Two people lift a crop spraying drone by a grip on each side. Please design the grip.

It spans two parallel metal walls whose inner faces are 150.2 mm apart. Each wall, with its stiffener, is 6.7 mm thick and has a 5.5 mm hole on the grip's axis; M5 screws of 20 mm length come through from outside. A tank face runs parallel to the axis, 53.5 mm away, and gloved fingers need at least 40 mm between grip and tank. Between the two, a round stop of 12 mm diameter stands 16 mm in from each wall, its axis 47 mm from the grip's.

Full, the machine weighs 43.4 kg, so one grip carries 213 N. It lives outdoors in sun, mist and fertiliser. We need 1,000 a year.

A plain round bar between the walls does the whole job, so I saw it from acetal rod. Acetal doesn't corrode in fertiliser and is less cold to the hand than metal. Plain acetal chalks and cracks in the sun, though, so the rod must be a UV-stabilised grade.

At 18 mm diameter the bar leaves 53.5 − 9 = 44.5 mm for fingers. Beside the stops it is only 47 − 9 − 6 = 32 mm, but between them 150.2 − 2 × 16 = 118 mm of the bar keeps the full gap, which takes four gloved fingers. With the full 213 N at mid-span, the moment is 213 × 150.2 / 4 = 8.0 N m. On a section modulus of 573 mm³ that is 14 MPa, well below what acetal bears.

The length is 150.2 mm, so the ends seat on both walls. Each end is tapped M5, 15 mm deep, with 3 mm of drilling beyond for the tap. The screws reach 13.3 mm in, which gives the soft thread more than two and a half diameters of grip.

The part in build123d (millimetres):

```python
"""Handle."""

import math
from collections import namedtuple
from build123d import *

SUB = Mode.SUBTRACT
ON_FLOOR = (Align.CENTER, Align.CENTER, Align.MIN)
UP, DOWN = (0, 0, 1), (0, 0, -1)
COARSE = {3: 0.5, 4: 0.7, 5: 0.8, 6: 1.0, 8: 1.25}


def tand(a):
    return math.tan(math.radians(a))


Bore = namedtuple("Bore", "at along d depth pitch extra ream", defaults=(0, 0, False))  # pitch: tapped; extra: drilled on past the thread


def tapped(at, along, d, depth, extra=0, pitch=None):
    return Bore(at, along, d, depth, pitch or COARSE[d], extra)


def tap_drill(hole):
    return round(hole.d - hole.pitch + 0.001, 1)


def drill(holes):
    """Cuts drilled and tapped holes into the part that is being built."""
    for h in holes:
        with Locations(Plane(h.at, z_dir=h.along)):
            Cylinder(h.d / 2, h.depth, align=ON_FLOOR, mode=SUB)
            if h.extra:
                Cylinder(tap_drill(h) / 2, h.depth + h.extra, align=ON_FLOOR, mode=SUB)


def post(spots, d, z0, z1, draft=0.0, mode=Mode.ADD, on=Plane.XY):
    """Round bosses or holes, d across at z0, narrowing toward z1 by the draft angle."""
    way, high = on.z_dir * math.copysign(1, z1 - z0), abs(z1 - z0)
    with Locations(*[Plane(on.from_local_coords((x, y, z0)), z_dir=way) for x, y in spots]):
        if draft:
            Cone(d / 2, d / 2 - high * tand(draft), high, align=ON_FLOOR, mode=mode)
        else:
            Cylinder(d / 2, high, align=ON_FLOOR, mode=mode)


CENTRE = [(0, 0)]
DECK_T = 1.9
BAY_WALL_Y = 77
HANDLE_D = 18
HANDLE_L = 2 * (BAY_WALL_Y - DECK_T)
HANDLE_HOLES = [tapped((0, 0, 0), UP, 5, 15, 3), tapped((0, 0, HANDLE_L), DOWN, 5, 15, 3)]

with BuildPart() as handle:
    post(CENTRE, HANDLE_D, 0, HANDLE_L)
    drill(HANDLE_HOLES)

result = handle.part
```
